- Holds two folding blades on a drone's motor, turning at up to 2,550 rpm.
- Datum: the motor's flat top, on the shaft axis. An 18 mm boss stands 8 mm up from it, and the 14 mm end of the shaft rises through the boss to 24 mm. Four M5 screws on a 31 mm circle come down from above. Beyond a 30 mm radius the motor's top slopes away, 4 mm down by a 67 mm radius.
- Blade pivots: 43 mm to each side, on shoulder screws with a 10 x 20 mm shoulder and 13 mm of M8 thread, put in from above.
- Blade roots: 34 mm wide, round-ended, 11 mm thick, with a 1 mm washer on both faces and a spring washer 0.7 mm high when fitted.
- A 4 mm plate closes the top and supports the screws' heads.
- Each blade pulls outward with about 5 kN. It must fold at least 90 degrees either way, then stop.
- Weather: rain, dust. Quantity: 800 a year.

Blade, washers and spring stack up to 13.7 mm, so that is the gap between the hub's arm and the top plate. I mill the hub from 7075-T6 as a central block, 49 x 36 mm and 28.7 mm high, on a 12 mm thick arm with round ends.

The block also ends the blades' swing. Its faces stand 24.5 mm from the axis, 1.5 mm clear of the blade roots, and a root's flank meets the block's corner after about 95 degrees.

Each shoulder screw seats in a 10 mm counterbore 2.3 mm deep, so it tightens on metal and not on the blade. Below it are 9.7 mm of M8 thread. Even if the arm took the whole 5 kN, the 26 x 12 mm beside the pivot hole would see 16 MPa of tension and, as the blade pulls 12.5 mm above the arm's middle, 100 MPa of bending. Together that is 116 MPa, and 7075-T6 yields at about 500.

The arm's underside is 3 mm up, so only the block bears on the motor. The shoulder screws' ends reach 0.3 mm below the motor's flat top, but its slope leaves them about 0.7 mm. The 18 mm bore runs right through, which clears the shaft's end, and has a small lead-in for the boss.

The part in CadQuery (millimetres):

```python
"""Propeller hub."""

import math
import cadquery as cq

CLEAR = {3: 3.4, 4: 4.5, 5: 5.5, 6: 6.6, 8: 9}
LEAD_IN = 0.5
LID_BOSS = (18, 8)  # it centres the propeller
HUB_PCD = 31
HUB_W = 36
HUB_BLOCK = 49
HUB_FOOT = 3
HUB_ARM = 12
HUB_PLATE_T = 4
PIVOT_R = 43
PIVOT_HOLE = 10
PIVOT_BOLT = (9.98, 20, 8, 13, 16, 7)  # ISO 7379: diameter and length of the shoulder, of the thread and of the head
WASHER = (30, 10.4, 1)
DISC_SPRING = (10.2, 20, 0.7)  # DIN 2093 C 20: bore, outside, fitted height; 1.15 free, 240 N
ROOT_T = 11


def sin(a):
    return math.sin(math.radians(a))


def cos(a):
    return math.cos(math.radians(a))


def polar(r, a):
    return (r * cos(a), r * sin(a))


def bolt_circle(pcd):
    return [polar(pcd / 2, a) for a in (45, 135, 225, 315)]


BLADE_Z = HUB_FOOT + HUB_ARM + WASHER[2] + ROOT_T / 2
HUB_H = BLADE_Z + ROOT_T / 2 + WASHER[2] + DISC_SPRING[2]
PIVOT_SEAT_Z = HUB_H + HUB_PLATE_T - PIVOT_BOLT[1]

arms = (
    cq.Workplane("XY", origin=(0, 0, HUB_FOOT))
    .slot2D(2 * PIVOT_R + HUB_W, HUB_W)
    .extrude(HUB_ARM)
)

hub = (
    cq.Workplane("XY")
    .box(HUB_BLOCK, HUB_W, HUB_H, centered=(True, True, False))
    .union(arms)
    .faces("<Z")
    .workplane(origin=(0, 0, 0))
    .cskHole(LID_BOSS[0], LID_BOSS[0] + 2 * LEAD_IN, 90)
    .faces(">Z")
    .workplane(origin=(0, 0, HUB_H))
    .pushPoints(bolt_circle(HUB_PCD))
    .hole(CLEAR[5])
    # Each blade bolt is tightened on its shoulder, which stands in a counterbore
    .copyWorkplane(cq.Workplane("XY", origin=(0, 0, HUB_FOOT + HUB_ARM)))
    .pushPoints([(s * PIVOT_R, 0) for s in (1, -1)])
    .cboreHole(PIVOT_BOLT[2], PIVOT_HOLE, HUB_FOOT + HUB_ARM - PIVOT_SEAT_Z)
)

result = hub
```
